Each end of a battery pack needs a conductor to a screw terminal on the board, two a unit and 80,000 a year. Measure from the terminal's axis and its top face.

The terminal is 6 mm across and takes an M3 screw with a 7 mm washer. At the minus end the conductor is soldered to an upright copper face 6 mm behind the axis, which starts 0.85 mm up. At the plus end it is soldered to the back of a fuse tab, 5.4 mm behind the axis and 9 mm wide, from 1.35 to 4.6 mm up, where the fuse's body begins. There the upright copper is 1.1 mm behind the tab, and a 0.5 mm insulating pad shares that gap.

One part must serve both ends. It carries 19 A for minutes, and its fixing on the terminals also locates the pack.

The gap at the plus end leaves 1.1 - 0.5 = 0.6 mm, so that is the thickness. Copper 9 mm wide, as wide as the fuse tab, then has 5.4 mm2 and runs at 19/5.4 = 3.5 A a mm2. The screw hole narrows it, but there the strap already lies on the terminal.

A single bend gives a foot and an upright leg. The leg's back is 6 mm from the hole's axis and its top is 4.5 mm up, just short of the fuse's body. That leaves over 3 mm of height to solder at either end. The foot runs 4 mm past the axis and so carries the whole 7 mm washer.

The hole is 3.4 mm, close enough on an M3 screw to locate the pack. The strap is pierced and cut off from strip as wide as its blank is long, then bent, tumbled, and tinned for soldering.

CAD program (OpenSCAD, mm):

```openscad
// Strap. It takes the pack's 19 A to a terminal, at 3.5 A a mm2.

$fn = 96;

STRAP_W = 9;
STRAP_T = 0.6;
STRAP_H = 4.5;
STRAP_REACH = 6;
STRAP_NOSE = 4;
STRAP_HOLE = 3.4;

bend = 2 * STRAP_T;  // outer radius; the middle of the strap bends at 1.5 * STRAP_T
inside = STRAP_REACH - STRAP_T;
eps = 0.01;

// points of a quarter bend, from the angle a to the angle b
function bend_points(r, a, b) = [
    for (i = [0 : $fn / 4])
        let (t = a + (b - a) * i / ($fn / 4))
        [STRAP_REACH - bend + r * cos(t), bend + r * sin(t)]
];

module strap() {
    rotate([90, 0, 90])
        linear_extrude(STRAP_W, center = true)
            polygon(concat(
                [[-STRAP_NOSE, 0]],
                bend_points(bend, -90, 0),
                [[STRAP_REACH, STRAP_H], [inside, STRAP_H]],
                bend_points(bend - STRAP_T, 0, -90),
                [[-STRAP_NOSE, STRAP_T]]
            ));
}

difference() {
    strap();
    translate([0, 0, -eps])
        cylinder(d = STRAP_HOLE, h = STRAP_T + 2 * eps);
}
```
